- Job: closes the blow-out spring's chamber in a pipette's frame, and ends the thumb's travel.
- Datum: a downward-facing shoulder in the frame, 9.8 mm in bore. Below it runs an M11 × 0.75 internal thread. The frame is PPS-GF40.
- Above: a spring, 8.6 mm outside, 0.8 mm wire, stands on the part at the datum with 7 to 10.5 N. Inside it a sleeve with a foot 4.3 to 6.3 mm across comes down 2.5 mm and must land exactly at the datum.
- Through the middle: a rod up to 3.8 mm thick slides freely.
- Below: the removable shaft uses the same thread and ends 5 mm under the datum. Unscrewing it must leave this part in place.
- Worst load: 20 N downward from the thumb.
- Fitted once, from below. Steam at 121 °C, assembled.
- Quantity: 50,000 a year.

The landing height matters most here, since it fixes the 2.5 mm of blow-out. The nut therefore screws up against the frame's shoulder with the same flat face on which spring and sleeve stand. Its thickness then has no effect on the travel.

It is moulded in PPS-GF40, like the frame, so both grow alike in the steriliser. The mould's threaded half unscrews.

At 4.5 mm thick it has six turns of thread. The 20 N gives 20/(π × 10.2 × 4.5/2) = 0.3 MPa of shear. The shaft's end stays 0.5 mm away, so it cannot press on the nut or turn it.

The bore tapers from 4.4 to 4.3 mm for draft and leaves the rod 0.5 mm of play. The sleeve still lands on about 16 mm².

Two 1.4 mm holes, 7 mm apart, take a pin spanner from below. They are 2.5 mm deep, which leaves the landing face whole.

The model, in CadQuery:

```python
"""Stop nut, as it stands in the frame. z = 0 is its underside; its top face, at z = 4.5, meets the frame's shoulder, the datum."""

import math

import cadquery as cq

DRAFT = 0.6
SHAFT_THREAD = 11
STOP_NUT_T = 4.5
HOLDER_D = 3.8

# the bore narrows from the top face down
bore_top = (HOLDER_D + 0.6) / 2
bore_bottom = bore_top - STOP_NUT_T * math.tan(math.radians(DRAFT))

nut = (
    cq.Workplane("XZ")
    .polyline(
        [
            (bore_bottom, 0),
            (SHAFT_THREAD / 2, 0),
            (SHAFT_THREAD / 2, STOP_NUT_T),
            (bore_top, STOP_NUT_T),
        ]
    )
    .close()
    .revolve(360, (0, 0, 0), (0, 1, 0))
)

pin_holes = (
    cq.Workplane("XY")
    .pushPoints([(3.5, 0), (-3.5, 0)])
    .circle(1.4 / 2)
    .extrude(2.5)
)
nut = nut.cut(pin_holes)  # for a pin spanner

result = nut
```
